The two jaws of a clamp gripper have an air cylinder each, and the cylinders don't run alike by themselves. A lever that turns about a fixed upright pivot, with a link to each jaw, shall make the jaws move equally and oppositely. Design the lever.

From the pivot, the jaws slide along x, 100 mm each. The links are 685 mm long between centres and attach to the jaws 83 mm to either side of the pivot's x line. The lever stands square to the slides at half stroke. The pivot is a 12 mm shoulder screw with a 10 mm shoulder, in a plastic bush of 14 mm outside diameter with a 1 mm flange. Like screws, with M10 threads, hold the links to the lever.

If one cylinder fails, the other drives both jaws with up to 1,870 N. Dusty air, no regular greasing. 600 a year.

For 50 mm of travel to each side of square, I make the arms 90 mm. The lever then swings asin(50 / 90) = 34° each way, and its ends stay 75 to 90 mm beside the pivot. Against the jaws' 83 mm the links lean by less than 1°, so they hardly push sideways.

With one cylinder dead, an arm bends with 1,870 × 90 = 168 N m at the pivot. There the plate is 42 mm wide and 8 thick, less the 14 mm hole, which gives 74 MPa; S235 is enough. Toward the ends the moment falls, so the outline tapers to 26 mm.

The 8 mm thickness, the bush's flange and 1 mm of play fill the 10 mm shoulder. The middle hole is reamed for the bush, which runs dry. The end holes are tapped M10, so no nuts are needed. The plate is laser-cut, tumbled and zinc-plated.

The part in CadQuery (millimetres):

```python
"""Jaw rocker, its pivot at the origin. It is drawn along x; at half stroke it stands square to the jaws' x."""

from math import acos, cos, degrees, radians, sin
import cadquery as cq


def polar(radius, angle, centre=(0, 0)):
    return (centre[0] + radius * cos(radians(angle)), centre[1] + radius * sin(radians(angle)))


ROCKER_R = 90
ROCKER_T = 8
HUB_R = 21
END_R = 13
BUSH_D = 14

# The common tangents touch the hub and the ends at this angle from the x axis.
touch = degrees(acos((HUB_R - END_R) / ROCKER_R))
left, right = (-ROCKER_R, 0), (ROCKER_R, 0)

rocker = (
    cq.Workplane("XY")
    .moveTo(*polar(HUB_R, touch))
    .threePointArc((0, HUB_R), polar(HUB_R, 180 - touch))
    .lineTo(*polar(END_R, 180 - touch, left))
    .threePointArc((-ROCKER_R - END_R, 0), polar(END_R, 180 + touch, left))
    .lineTo(*polar(HUB_R, 180 + touch))
    .threePointArc((0, -HUB_R), polar(HUB_R, -touch))
    .lineTo(*polar(END_R, -touch, right))
    .threePointArc((ROCKER_R + END_R, 0), polar(END_R, touch, right))
    .close()
    .extrude(ROCKER_T)
    .faces(">Z")
    .workplane(origin=(0, 0, 0))
    .hole(BUSH_D)
    .pushPoints([left, right])
    .hole(10)
)

result = rocker
```
